One end of a steel garden roller closes the drum and takes its water filler. The cylinder it joins is 310 mm in outside diameter, 3 mm thick and 360 mm long, and the finished drum is 420 mm wide with two equally deep ends. An 18 mm axle passes through the centre and is joined to the end all round. The filler neck, 38 mm across with a 44 mm flange that needs a flat seat, sits 105 mm from the axis. When the robot turns, the roller is dragged sideways over turf, and its corner must not dig in. It has to be watertight, and should add about 2 kg to the roller. We build one such end a year.

Half of the 60 mm left over gives a depth of 30 mm. A flat disc welded on would leave a sharp corner to cut the turf, so the end is a dish with a round shoulder.

The shoulder's radius is 20 mm. It leaves the face flat out to 135 mm from the axis, and the filler's flange reaches 105 + 22 = 127 mm. A 30 mm radius would end the flat at 125 mm, under the flange. It also leaves 10 mm of straight rim, which meets the cylinder edge to edge.

The sheet is 3 mm, like the cylinder, so the butt weld is even. The end weighs about 2.2 kg.

Spinning suits a single round dish: it needs only a simple former, where a press would need a die pair. DC01 is soft enough to flow round the shoulder, and it welds well. The holes are 18.3 mm for the axle and 38.5 mm for the neck, close enough for tight welds. Powder coat follows on the welded drum.

CAD program (FreeCAD, mm):

```python
"""Drum filler end."""

import FreeCAD as App
import Part
from FreeCAD import Vector

PROFILE = 20
HALF = PROFILE / 2
RAIL_TOP = 125
TOW_Z = RAIL_TOP + PROFILE + HALF
DRUM_D = 2 * TOW_Z
DRUM_WALL = 3
END_DEEP, END_R, END_HOLE = 30, 20, 18.3
FILLER_AT = 105
FILLER_HOLE = 38.5
filler = True

end = Part.makeCylinder(DRUM_D / 2, END_DEEP, Vector(0, 0, -DRUM_WALL))
end = end.makeFillet(END_R, [e for e in end.Edges if abs(e.CenterOfMass.z + DRUM_WALL) < 0.01])

room = Part.makeCylinder(DRUM_D / 2 - DRUM_WALL, END_DEEP)
room = room.makeFillet(END_R - DRUM_WALL, [e for e in room.Edges if abs(e.CenterOfMass.z) < 0.01])
end = end.cut(room)

end = end.cut(Part.makeCylinder(END_HOLE / 2, END_DEEP, Vector(0, 0, -2 * DRUM_WALL)))
if filler:
    end = end.cut(Part.makeCylinder(FILLER_HOLE / 2, END_DEEP, Vector(FILLER_AT, 0, -2 * DRUM_WALL)))

result = end
Part.show(result)
```
